Three upright stands hold a sanding head's gearbox and countershaft in line. They need a common footing on the hood's flat roof. Datum: the roof's middle; x toward the motor, y across; mm.

- Roof: M6 nuts at x −225 and 55, y ±40. Nothing may project below the footing.
- Stands: centred at x −256, −10 and 84, up to 20 thick. Each sole has M5 threads at y ±35 and holes for 4 mm dowels at y ±18.
- The shaft line runs 46 above the roof and 40 above the soles.
- An 80 mm square motor collar, x 150 to 190, also reaches 40 below the shaft line.
- A cover, 105 wide inside, ends at x 142.
- Loads: 1.2 kN downward at x −256; 33 N m of gearbox torque at x 84.
- Stands must return to the same place after removal. Yearly need: 30.

Alignment is the task, so one flat plate carries all three stands. Shaft line and soles leave exactly 6 mm for it. It is 6061-T6, laser-cut, with the precise holes then milled from below in a single set-up so that they keep their places to each other.

Each stand has two dowels. The one at y −18 sits in a round 4.02 mm hole and places the stand. The one at y +18 sits in a slot 4.02 mm wide and 5 mm long across the base, and only keeps it square. The dowels' spacing in a stand may thus vary by several tenths.

The M5 screws come from below. Their heads sink about 3 mm into the 6 mm plate, so the underside stays flat on the roof.

The plate is 104 mm wide under the cover, 0.5 mm clear on each side. At x 138, inside the cover's mouth, it narrows to 78 mm and runs on under the 80 mm collar to x 190.

CAD program (FreeCAD, mm):

```python
"""Drive base."""

import FreeCAD as App
import Part
from FreeCAD import Vector

HOOD_HALF = 262
PLATE_T = 12
PLATE_MID = HOOD_HALF - PLATE_T / 2
MOTOR_X = 190
MOTOR_W = 80
COLLAR_L = 40
COLLAR_X = MOTOR_X - COLLAR_L
GEAR_L = 60
GEAR_X = COLLAR_X - GEAR_L
BASE_T, BASE_HALF, BASE_STEP = 6, 52, 138
BLOCK_T = 20
BRACKET_T = 12
STANDS = [-PLATE_MID, -10, GEAR_X - BRACKET_T / 2]  # belt-side block, coupling-side block, gearbox bracket
FOOT_SCREW_Y = 35
DOWEL_Y = 18
DOWEL_D = 4
DOWEL_HOLE, DOWEL_SLOT = DOWEL_D + 0.02, 5  # in the base, a round hole places each stand and a slot clocks it
BASE_SCREWS = [(x, y) for x in (-225, 55) for y in (-40, 40)]
FOOT_SCREWS = [(x, y) for x in STANDS for y in (-FOOT_SCREW_Y, FOOT_SCREW_Y)]
DOWELS = [(x, y) for x in STANDS for y in (-DOWEL_Y, DOWEL_Y)]
DOWEL_ROUNDS, DOWEL_SLOTS = DOWELS[::2], DOWELS[1::2]
THREAD = {3: (0.5, 2.5, 3.4), 4: (0.7, 3.3, 4.5), 5: (0.8, 4.2, 5.5), 6: (1, 5, 6.6), 8: (1.25, 6.8, 9)}
CLEAR = {d: sizes[2] for d, sizes in THREAD.items()}
SUNK_HEAD = 2.24
EDGE = 0.5


def base_outline():
    half = [(STANDS[0] - BLOCK_T / 2, -BASE_HALF), (BASE_STEP, -BASE_HALF), (BASE_STEP, 1 - MOTOR_W / 2), (MOTOR_X, 1 - MOTOR_W / 2)]
    points = [Vector(x, y, 0) for x, y in half + [(x, -y) for x, y in half[::-1]]]
    return Part.Face(Part.makePolygon(points + points[:1]))


def hole(x, y, d):
    return Part.makeCylinder(d / 2, BASE_T, Vector(x, y, 0))


def slot(x, y):
    r = DOWEL_HOLE / 2
    h = DOWEL_SLOT / 2 - r
    a, b = Vector(x + r, y - h, 0), Vector(x + r, y + h, 0)
    c, d = Vector(x - r, y + h, 0), Vector(x - r, y - h, 0)
    wire = Part.Wire([
        Part.LineSegment(a, b).toShape(),
        Part.Arc(b, Vector(x, y + h + r, 0), c).toShape(),
        Part.LineSegment(c, d).toShape(),
        Part.Arc(d, Vector(x, y - h - r, 0), a).toShape(),
    ])
    return Part.Face(wire).extrude(Vector(0, 0, BASE_T))


base = base_outline().extrude(Vector(0, 0, BASE_T))
corners = [e for e in base.Edges if abs(e.CenterOfMass.z - BASE_T / 2) < 1e-6]
base = base.makeFillet(3, corners)

base = base.cut([hole(x, y, CLEAR[6]) for x, y in BASE_SCREWS])
base = base.cut([slot(x, y) for x, y in DOWEL_SLOTS] + [hole(x, y, DOWEL_HOLE) for x, y in DOWEL_ROUNDS])

# dowel hole and slot rims on the underside
rims = [
    e for e in base.Edges
    if abs(e.CenterOfMass.z) < 1e-6 and abs(abs(e.CenterOfMass.y) - DOWEL_Y) < DOWEL_SLOT
]
base = base.makeChamfer(EDGE, rims)

# foot screws, countersunk from below
screw_r, head_r = CLEAR[5] / 2, 5 * SUNK_HEAD / 2
for x, y in FOOT_SCREWS:
    sink = Part.makeCone(head_r, screw_r, head_r - screw_r, Vector(x, y, 0))
    base = base.cut(hole(x, y, CLEAR[5])).cut(sink)

result = base
Part.show(result)
```
